The final wheel of a gear motor turns the output shaft at a third of the speed of a 10-tooth pinion 10 mm away, module 0.5, 20°, profile shift +0.4. The shaft offers a collar 6.5 mm across; behind it come a ground seat, 5.02 mm across and 1.3 mm long, and a hexagon 3.9 mm across flats, 4.4 mm across its turned-down corners and 1.2 mm long. Another gear passes 2.9 mm behind the collar's face. The wheel must run square and pass 0.35 N m continuously and 1.67 N m in a jam, both ways, without spinning on the shaft; 100,000 a year.

Two duties meet in the bore: running true and passing the jam torque. A press fit centres well, but I estimate its grip at 1.4 N m, less than the 1.67 N m needed. A hexagon alone would have play. So the bore has both.

- The front 1.4 mm is a round 5 mm seat, ground after hardening and 0.02 mm tight. It centres the wheel and holds it square against the collar.
- The remaining 1.1 mm is a broached hexagon, 4 mm across flats. Its 0.1 mm of play leaves the centring to the seat. If the seat slips, the wheel turns about 6° at most before the hexagon takes the torque. The 4.1 mm pilot hole for the broach just cuts into the flats.

The wheel has 30 teeth with a shift of -0.4 and a tip diameter of 15.6 mm. At 2.5 mm wide it clears the gear behind by 0.4 mm. The flanks see about 1,000 MPa running, so it is hobbed in 16MnCr5 and case hardened.

The part in CadQuery (millimetres):

```python
"""Output wheel: z = 0 on its back face; the front, with the round seat, meets the collar at z = 2.5."""

import math
import cadquery as cq


def polar(radius, angle, about=(0, 0)):
    return (about[0] + radius * math.cos(math.radians(angle)), about[1] + radius * math.sin(math.radians(angle)))


EDGE = 0.15  # lead-in on small round pieces
PRESSURE_ANGLE = 20
TOOTH_DEPTH, ROOT_ROUND = 2.25, 0.3  # in modules
THINNING = 0.02  # off each tooth, for backlash


def tip_d(module, teeth, shift):
    return module * (teeth + 2 + 2 * shift)


MODULE, WHEEL_TEETH, WHEEL_SHIFT = 0.5, 30, -0.4
WHEEL_WIDTH = 2.5
OUTPUT_SEAT = 5
OUTPUT_SEAT_L, HEX_AF, HEX_PILOT = 1.4, 4, 4.1  # a pressed round seat centres the output wheel and holds it square on the collar; a hexagon behind it keys it


def tooth_outline(module, teeth, shift):
    """Involute spur teeth, the first one on +x."""
    pressure = math.radians(PRESSURE_ANGLE)
    pitch_r = module * teeth / 2
    base_r = pitch_r * math.cos(pressure)
    tip_r = tip_d(module, teeth, shift) / 2
    root_r = tip_r - TOOTH_DEPTH * module
    foot_r = root_r + ROOT_ROUND * module
    start_r = max(base_r, foot_r)
    middle_r = (start_r + tip_r) / 2
    thickness = module * (math.pi / 2 + 2 * shift * math.tan(pressure)) - THINNING
    step = 360 / teeth

    def flank(radius, tooth, side):
        roll = math.acos(min(base_r / radius, 1))
        half = thickness / (2 * pitch_r) + math.tan(pressure) - pressure - math.tan(roll) + roll
        return polar(radius, tooth * step + side * math.degrees(half))

    outline = cq.Workplane("XY").moveTo(*flank(foot_r, 0, -1))
    for tooth in range(teeth):
        if foot_r < base_r:
            outline = outline.lineTo(*flank(base_r, tooth, -1))
        outline = (
            outline.threePointArc(flank(middle_r, tooth, -1), flank(tip_r, tooth, -1))
            .threePointArc(polar(tip_r, tooth * step), flank(tip_r, tooth, 1))
            .threePointArc(flank(middle_r, tooth, 1), flank(start_r, tooth, 1))
        )
        if foot_r < base_r:
            outline = outline.lineTo(*flank(foot_r, tooth, 1))
        outline = outline.threePointArc(polar(root_r, (tooth + 0.5) * step), flank(foot_r, tooth + 1, -1))
    return outline.close()


teeth = tooth_outline(MODULE, WHEEL_TEETH, WHEEL_SHIFT)
hexagon = cq.Workplane("XY").polygon(6, HEX_AF / math.cos(math.radians(30))).extrude(WHEEL_WIDTH)
pilot = cq.Workplane("XY").circle(HEX_PILOT / 2).extrude(WHEEL_WIDTH)
wheel = (
    teeth.extrude(WHEEL_WIDTH)
    .faces(">Z")
    .workplane(origin=(0, 0, 0))
    .cskHole(OUTPUT_SEAT, OUTPUT_SEAT + 2 * EDGE, 90, depth=OUTPUT_SEAT_L)
    .cut(hexagon)
    .cut(pilot)
)

result = wheel
```
